The two trailing wheels of a light toy share one axle, which turns with them. It runs in 3.9 mm holes in two uprights, whose outer faces are 41 mm apart. Outside these it carries, on each side, a thrust collar, a second collar, a wheel and an outer collar, all 3 mm thick with bores of 3.4 ± 0.08 mm that must grip without glue. The wheels' inner faces are 65 mm apart, and the outer collars end 77 mm apart. Pupils push everything on by hand and need a simple way to get both sides equal. The toy weighs 1.2 N and is at most 100 mm wide. 200 a year.

Bamboo dowel of 3.5 mm suits both jobs as it comes: loose in the 3.9 mm holes and tight in the 3.4 mm bores. Each lot is gauged to 3.50 to 3.55 mm, so even the widest bore, 3.48 mm, still grips by 0.02 mm.

The axle is sawn to 83 mm. Each end then stands 3 mm out of its outer collar, as much as the collars are thick, so a scrap of the same sheet is the gauge that sets both sides alike. Both ends have a 0.4 mm chamfer, which brings the tip down to about 2.7 mm and starts it in the tightest bore.

Strength is no issue. The whole 1.2 N on one wheel, 13.5 mm outside its upright, gives 16 N mm on a section of 4.2 mm³, or about 4 MPa.

CAD program (CadQuery, mm):

```python
"""Rear axle."""

import cadquery as cq

SHEET = 3  # MDF
DOWEL = 3.5  # bamboo
DOWEL_CHAMFER = 0.4
REAR_WHEEL_X = 32.5  # inner face
AXLE_L = 2 * (REAR_WHEEL_X + 3 * SHEET)  # each end stands out of its collar by one sheet, so that an offcut is the gauge

result = (
    cq.Workplane("XY")
    .circle(DOWEL / 2)
    .extrude(AXLE_L)
    .edges("%CIRCLE")
    .chamfer(DOWEL_CHAMFER)
)
```
